Job: a running track for a rubber dust seal on a floor grinder. The seal stands still; the track turns under it with an aluminium lid at up to 79 rpm, in concrete dust and slurry.

The lip runs between 456 and 459 mm diameter. The seal's back rests on a collar 9.5 mm above the lid, and the seal works at heights from 6.5 to 9.5 mm. The lid is flat there, 610 mm across, with eight M5 threads on a 484 mm circle. Inside the track a pinion sweeps a circle of 431.5 mm and must pass freely. A fixed guard tube, 440 mm inside and 446 mm outside, ends 3.5 mm above the lid.

Grit will groove the track in time, so a workshop must be able to change it. We build 300 machines a year.

The lip rubs at π × 0.459 × 79 / 60 = 1.9 m/s with grit under it. Aluminium would groove quickly, so the track is a separate ring of hard-rolled 301 stainless, which resists both wear and slurry.

Its thickness sets the seal's height: 1.5 mm leaves 9.5 − 1.5 = 8 mm, the middle of the working range, and 2 mm under the guard tube. Sheet of that thickness is laser-cut and needs no forming; only the lip's path is polished.

The bore of 444 mm clears the pinion's sweep by 6 mm all round. The outside is 500 mm, which leaves 5.2 mm of metal beyond the 5.5 mm screw holes. M5 button heads on the 484 mm circle reach in to 474.5 mm, well outside the lip. The screws stand 185 mm apart, too far for so thin a ring to seal dry against the lid, so it is bedded in flange sealant; otherwise slurry would creep under the ring and past the lip. Eight screws release the ring when it is worn, and the sealant then parts.

The model, in CadQuery:

```python
"""Wear ring."""

import cadquery as cq

WEAR_RING_BORE, WEAR_RING_D, WEAR_RING_T, WEAR_BOLT_R = 444, 500, 1.5, 242
CLEAR = {3: 3.4, 4: 4.5, 5: 5.5, 6: 6.6, 8: 9, 10: 11, 12: 13.5}

result = (
    cq.Workplane("XY")
    .circle(WEAR_RING_D / 2)
    .circle(WEAR_RING_BORE / 2)
    .extrude(WEAR_RING_T)
    .cut(
        cq.Workplane("XY")
        .polarArray(WEAR_BOLT_R, 22.5, 360, 8)
        .circle(CLEAR[5] / 2)
        .extrude(WEAR_RING_T)
    )
)
```
